A robot's lower arm has an open trough, 84 mm wide and nearly 60 mm deep, in its flat outer face, and a wrapped cable harness about 50 mm thick runs along it. This part closes the middle of the trough, so that the harness stays in while the arm swings, and it must come off quickly for service. The arm offers four M6 tapped holes at the corners of a rectangle, 120 mm across the trough and 210 mm along it, in a flat cast face. It sees only the push of the harness and an occasional knock, in a dry hall. We need 3,000 a year.

Nothing here asks for depth: the harness fits below the arm's face, so a flat plate does, and no fold or press tool is needed. It is laser-cut from 3 mm DC01 sheet and powder coated.

The plate is 148 x 266 mm. Across, it overlaps the 84 mm trough by 32 mm on each side, which leaves 14 mm from each screw's centre to the edge; along the arm it runs 28 mm past the screws. At 3 mm it is stiff enough across the short gap to hold the soft harness down without ribs.

Four 6.6 mm holes give M6 screws enough play for the cast arm's drilled pattern. The corners have 12 mm radii, so that they don't catch sleeves or hands as the arm moves.

The part in FreeCAD (millimetres):

```python
"""Arm cover."""

import FreeCAD as App
import Part
from FreeCAD import Vector


def grid(us, vs):
    return [(u, v) for u in us for v in vs]


CLEAR = {3: 3.4, 4: 4.5, 5: 5.5, 6: 6.6, 8: 9, 10: 11, 12: 13.5, 16: 17.5, 20: 24}

THICK = 3
WIDTH, LENGTH, RADIUS = 148, 266, 12
ARM_COVER_SPOTS = grid((-60, 60), (-105, 105))

plate = Part.makeBox(WIDTH, LENGTH, THICK, Vector(-WIDTH / 2, -LENGTH / 2, 0))
upright = [e for e in plate.Edges if abs(e.CenterOfMass.z - THICK / 2) < 0.01]
plate = plate.makeFillet(RADIUS, upright)

holes = [Part.makeCylinder(CLEAR[6] / 2, THICK + 2, Vector(u, v, -1)) for u, v in ARM_COVER_SPOTS]

result = plate.cut(holes)
Part.show(result)
```
